At the free end of a hinged clamp bar, one pin has to line up the two halves as they close and stop a frame from sliding off. Each half is 15 mm square, and distances are from their joint face. The pin sits in a Ø5 mm hole right through the first half, at mid-height. The second half has a Ø5.2 mm hole, 8 mm deep, with a 90° countersink Ø6.4 mm, and may hang 2.5 mm low before closing. The frame's mouth passes the first half's outer face with a 2.5 mm gap and must be caught there. Loads are hand pushes and knocks; the tool is used in damp places. 4,000 are needed a year.

The pin does both jobs by sticking out at both ends of its hole, so it is 26 mm long: 4 mm outside, 15 mm in the half and 7 mm beyond the joint. Outside, 4 mm overlaps the frame's mouth by 1.5 mm. Inside, 7 mm stays clear of the 8 mm hole's floor.

The last 3.5 mm tapers to a Ø1.4 mm tip. With a countersink of 3.2 mm radius, a tip of 0.7 mm radius still finds the hole when the half hangs 2.5 mm low. The Ø4.95 mm shank behind the taper then lines the halves up.

A knurl, Ø5.05 mm and 9 mm long, lies wholly within the first half and holds by press fit. The rest is slightly under the hole's size, so it slips in first and guides the pressing. It is turned from 11SMnPb30 and zinc plated against damp.

CAD program (CadQuery, mm):

```python
"""Cross pin. Outer end on z = 0."""

import cadquery as cq

EDGE = 0.5
CROSS_D = 5
CROSS_L = 26
CROSS_TIP = 1.4
CROSS_TAPER = 3.5
CROSS_GRIP, CROSS_KNURL = 0.05, (6, 15)  # its knurl is so much over the hole, and the rest as much under

shank = CROSS_D - CROSS_GRIP
knurl = CROSS_D + CROSS_GRIP

result = (
    cq.Workplane("XZ")
    .polyline(
        [
            (0, 0),
            (shank / 2 - EDGE, 0),
            (shank / 2, EDGE),
            (shank / 2, CROSS_KNURL[0]),
            (knurl / 2, CROSS_KNURL[0]),  # knurled
            (knurl / 2, CROSS_KNURL[1]),
            (shank / 2, CROSS_KNURL[1]),
            (shank / 2, CROSS_L - CROSS_TAPER),
            (CROSS_TIP / 2, CROSS_L),
            (0, CROSS_L),
        ]
    )
    .close()
    .revolve(360, (0, 0, 0), (0, 1, 0))
)
```
